- Lever under a drone's control surface, through which a servo's pushrod swings it.
- Datum: the front edge of the surface's lower face; x forward, z away from the horn into the surface, in mm.
- The pushrod's clevis has a 2 mm pin, which must sit at x 6, z -9. Its fork is 2.3 wide.
- The surface is softwood. It has two blind holes, 3 across and 3.5 deep, at x -4 and -11.
- Worst load: a stalled servo, 1.1 N m on a 16 arm, so 69 N along the rod, roughly along x and in both directions. In flight it is about 14 N.
- Outdoors, in the airstream.
- The same horn fits ailerons and tail surfaces: 480 a year.

A flat lever 2 mm thick fits the 2.3 mm fork with a little play, so I cut it from phenolic laminate by laser. It is stiff, doesn't corrode and takes glue.

The pin sits ahead of the surface's edge, so the lever leans forward from a foot that runs back to x -16. At 69 N the foot sees 69 x 9 = 621 N mm. Over a length of 15.5 mm that makes about 8 MPa at the ends of the glue line, more than softwood bears across its grain. Two tangs, 2 mm wide, therefore reach 3 mm into the surface's holes and hold the horn there. Their corners measure 2.8 mm across, which fits the 3 mm holes with glue round them.

The eye has a radius of 3.2 mm round a 2.2 mm hole. That leaves 2.1 mm of laminate round the pin.

The model, in CadQuery:

```python
"""Horn, drawn flat: x is the brief's x, y is the brief's z, and the thickness runs along z."""

import cadquery as cq

PLATE = 2
HORN_HOLE = (6, -9)
HORN_TANGS = (-4, -11)
LINK_PIN = 2

x, z = HORN_HOLE
horn = (
    cq.Workplane("XY")
    .polyline([(-16, -0.05), (-16, -1.5), (x - 1.5, z - 2.6), (x + 2, z + 2.2), (-0.5, -0.05)])
    .close()
    .extrude(PLATE)
    .pushPoints([HORN_HOLE])
    .circle(3.2)
    .extrude(PLATE)
    .pushPoints([HORN_HOLE])
    .circle((LINK_PIN + 0.2) / 2)
    .cutThruAll()
    .pushPoints([(x, 1) for x in HORN_TANGS])
    .rect(2, 4)
    .extrude(PLATE)
)

result = horn
```
